A peristaltic pump's pressure block needs a front piece. Origin: rotor axis, block closed; y up, z forward from the block's front.

- Cover that front, 87.5 mm wide and up to y = 77. Below, the fixed front cover ends in a 31° gable from y = 0 at x = ±44, its ridge rounded to 15 mm.
- Keep the tube from creeping forward off the track (radius 25.6 mm). Clear the rotor plate, 41 mm across.
- Support the camshaft's 7.95 mm end at (0, 42.5), z = 0 to 4.5, against 74 N. The block's own bore locates it.
- Hold the 6 mm lever bar with a click at both ends of its swing, 2° below horizontal. Its axis is at z = -6.3, in a slot that cuts the block back to z = -11 above y = 37.9. The camshaft's hub in that slot is 10 mm across and ends at z = -0.1.
- Close two channels, x = ±34.2 to ±41.4, whose sliders reach z = -1.9.
- Screw pilots: (±29.5, 19) and (±29.5, 30).
- A 0.5 mm nameplate covers the screws.
- Wiped with 70% ethanol. 2,000 a year.

One moulding can be cover, tube guard, bearing and detent. PPS-GF40 stands ethanol and is stiff, and a two-plate mould suffices.

The lower edge follows the gable about 0.7 mm away. It hangs 1 to 2 mm below the middle of the track, which stops the tube, and clears the rotor plate by 2.9 mm.

For the click, two leaves are moulded into the wall, 5 mm wide and 1.8 mm thick. Each carries a round pip that reaches 0.7 mm into the bar's path, 15.4 mm from the root. Passing it strains the root by 1.5 × 1.8 × 0.7 / 15.4² = 0.8%, about half of what this plastic bears. The hold at the grip must be measured.

The camshaft's bore is 8.1 mm, loose enough not to fight the block's bore. Its pressure is 74 / (7.95 × 4.5) = 2 MPa.

Keys 1.5 mm deep enter the channels and leave the sliders 0.4 mm. The front is hollowed to a 2.3 mm floor, which sinks the screw heads under the nameplate's 0.5 mm recess.

The model, in FreeCAD:

```python
"""Block face. The block's front: the lip that keeps the tube on the rollers, the camshaft's front bearing, and the lever's two detents.

The block's front, z = 0 in the brief, lies at z = 42 here; x and y are the same."""

import math
import FreeCAD as App
import Part
from FreeCAD import Vector

FILM = 0.5
DRAFT, WALL, PLAY = 0.5, 2.6, 0.2
RUNNING = 0.05
HALF = 44
BOTTOM = -33
TOP = 77.5
SHOULDER = 56
CROWN = (28, 74.5)
SLOT = 40.5
FACE_SEAM = 42
FACE = 48
GABLE, GABLE_Y = 31, 0.4
CAM_Y = 42.5
CAM_BORE = 8
HUB = 10
JOURNAL = CAM_BORE - RUNNING
STOP_Y = 38
PIP, PIP_R, PIP_Z = (24, 44.1), 1.5, 39.5  # at each stop the lever lies behind a pip, which it has pushed aside by 0.7
LEAF, LEAF_ROOT, LEAF_SLIT = (5, 1.8), 59.5, 1.2  # the moulded leaf that carries a pip: width and thickness
GUIDE_X = 29.5
GUIDE_Y = (19, 30)
GUIDES = [(s * GUIDE_X, y) for s in (1, -1) for y in GUIDE_Y]
CHANNEL = (34.2, HALF - WALL)


def pins(spots, d, root, tip):
    """Round bosses or holes along z, d across."""
    return [Part.makeCylinder(d / 2, abs(tip - root), Vector(x, y, min(root, tip))) for x, y in spots]


def rectangle(width, height, x=0, y=0):
    """A rectangle centred on x, y."""
    return Part.makePlane(width, height, Vector(x - width / 2, y - height / 2, 0))


def tapered(profile, start, end):
    """Solids along z from a flat profile, narrower by the draft toward the end."""
    inset = abs(end - start) * math.tan(math.radians(DRAFT))
    solids = []
    for f in profile.Faces:
        root = f.OuterWire
        tip = root.makeOffset2D(-inset, 2).Wires[0]
        solids.append(Part.makeLoft([root.translated(Vector(0, 0, start)), tip.translated(Vector(0, 0, end))], True, True))
    return Part.makeCompound(solids)


def across(points, half):
    """A prism along x from a sketch of the head's side, with points as (z, y)."""
    corners = [Vector(-half, y, z) for z, y in points]
    return Part.Face(Part.makePolygon(corners + corners[:1])).extrude(Vector(2 * half, 0, 0))


def head_outline(inset=0):
    r, foot_r = 11, 20
    slope = math.atan2(HALF - CROWN[0], CROWN[1] - SHOULDER)
    sagitta = TOP - CROWN[1]
    top_r = (CROWN[0] ** 2 + sagitta ** 2) / (2 * sagitta)
    top_y = TOP - top_r
    # the crown's rounding touches both the sloping side and the top arc
    reach = CROWN[0] * math.cos(slope) + (CROWN[1] - top_y) * math.sin(slope) - r
    turn = slope + math.acos(reach / (top_r - r))

    # centre, radius, start and end angle of each arc, counterclockwise
    right = [
        (HALF - foot_r, BOTTOM + foot_r, foot_r, -math.pi / 2, 0),
        (HALF - r, SHOULDER - r * math.tan(slope / 2), r, 0, slope),
        ((top_r - r) * math.cos(turn), top_y + (top_r - r) * math.sin(turn), r, slope, turn),
    ]
    left = [(-x, y, radius, math.pi - a1, math.pi - a0) for x, y, radius, a0, a1 in reversed(right)]
    arcs = []
    for x, y, radius, a0, a1 in right + [(0, top_y, top_r, turn, math.pi - turn)] + left:
        arcs.append([Vector(x + (radius - inset) * math.cos(a), y + (radius - inset) * math.sin(a), 0)
                     for a in (a0, (a0 + a1) / 2, a1)])

    edges = []
    for arc, following in zip(arcs, arcs[1:] + arcs[:1]):
        edges.append(Part.Arc(*arc).toShape())
        if arc[2].distanceToPoint(following[0]) > 1e-6:
            edges.append(Part.LineSegment(arc[2], following[0]).toShape())
    return Part.Face(Part.Wire(edges))


def gable(rise):
    """All that lies under the ridge line where the front and the pressure block meet."""
    angle = math.radians(GABLE)
    foot, apex = GABLE_Y + rise - HALF * math.tan(angle), GABLE_Y + rise + HALF * math.tan(angle)
    r = 15 + rise
    x = r * math.sin(angle)
    y = apex - x * math.tan(angle)
    left, right = Vector(-x, y, 0), Vector(x, y, 0)
    ridge = Part.Arc(right, Vector(0, apex - r * (1 / math.cos(angle) - 1), 0), left).toShape()
    sides = Part.makePolygon([
        left,
        Vector(-2 * HALF, foot, 0),
        Vector(-2 * HALF, 2 * BOTTOM, 0),
        Vector(2 * HALF, 2 * BOTTOM, 0),
        Vector(2 * HALF, foot, 0),
        right,
    ])
    return Part.Face(Part.Wire([ridge] + sides.Edges))


def face_outline(inset, rise, top):
    return head_outline(inset).cut(gable(rise)).common(rectangle(2 * HALF, 2 * top))


FACE_TOP, FACE_FLOOR, LEAF_TIP = 64.5, FACE_SEAM + 2.3, PIP[1] - 2

pips, leaf_l = [(s * PIP[0], PIP[1]) for s in (1, -1)], LEAF_ROOT - LEAF_TIP

depth = FACE - FACE_SEAM
face = Part.makeLoft([
    head_outline(0.25).OuterWire.translated(Vector(0, 0, FACE_SEAM)),
    head_outline(0.25 + depth).OuterWire.translated(Vector(0, 0, FACE)),
], True, True)
face = face.cut(tapered(gable(0.5), FACE, FACE_SEAM))
face = face.cut(across([(FACE, FACE_TOP), (FACE, TOP), (FACE_SEAM + 0.1, TOP)], HALF))
# a hollow in the bevel keeps the wall even
face = face.cut(across([
    (FACE, FACE_TOP + 1),
    (FACE, FACE_TOP + 7),
    (FACE_FLOOR - 1, FACE_TOP + 7),
    (FACE_FLOOR, FACE_TOP + 1.2),
], CROWN[0] - 2))

lip = tapered(head_outline(0.25).cut(rectangle(2 * HALF, 2 * STOP_Y + 0.2)), FACE_SEAM, SLOT)
depth = FACE_SEAM - SLOT
hub_r = HUB / 2 + 0.5
lip = lip.cut(Part.makeCone(hub_r, hub_r + depth * math.tan(math.radians(DRAFT)), depth,
                            Vector(0, CAM_Y, FACE_SEAM), Vector(0, 0, -1)))
# keys in the retainers' channels
keys = [tapered(rectangle(CHANNEL[1] - CHANNEL[0] - PLAY, 26, s * sum(CHANNEL) / 2, 22), FACE_SEAM, SLOT).Solids[0]
        for s in (-1, 1)]
face = face.multiFuse(lip.Solids + keys).removeSplitter()

film = face_outline(7.4, 2, FACE_TOP - 1).translated(Vector(0, 0, FACE))
face = face.cut(film.extrude(Vector(0, 0, -FILM)))

pocket = tapered(face_outline(9, 3.6, FACE_TOP - 2.5).cut(rectangle(2, 2 * TOP)), FACE, FACE_FLOOR)
depth = FACE - FACE_FLOOR
bearing_r = JOURNAL / 2 + WALL
pocket = pocket.cut(Part.makeCone(bearing_r, bearing_r + depth * math.tan(math.radians(DRAFT)), depth,
                                  Vector(0, CAM_Y, FACE), Vector(0, 0, -1)))
face = face.cut(pocket)

leaves = []
for x, y in pips:
    width, length = LEAF[0] + 2 * LEAF_SLIT, leaf_l + LEAF_SLIT
    face = face.cut(Part.makeBox(width, length, FACE_FLOOR - SLOT, Vector(x - width / 2, LEAF_ROOT - length, SLOT)))
    leaves.append(Part.makeBox(LEAF[0], leaf_l, LEAF[1], Vector(x - LEAF[0] / 2, LEAF_TIP, SLOT)))
face = face.multiFuse(leaves).removeSplitter()
face = face.multiFuse(pins(pips, 2 * PIP_R, SLOT, PIP_Z))
face = face.multiFuse([Part.makeSphere(PIP_R, Vector(x, y, PIP_Z), Vector(0, 0, 1), -90, 0, 360) for x, y in pips])

for hole in pins([(0, CAM_Y)], CAM_BORE + 0.1, FACE_SEAM, FACE) + pins(GUIDES, 3.2, FACE_SEAM, FACE):
    face = face.cut(hole)

result = face.removeSplitter()
Part.show(result)
```
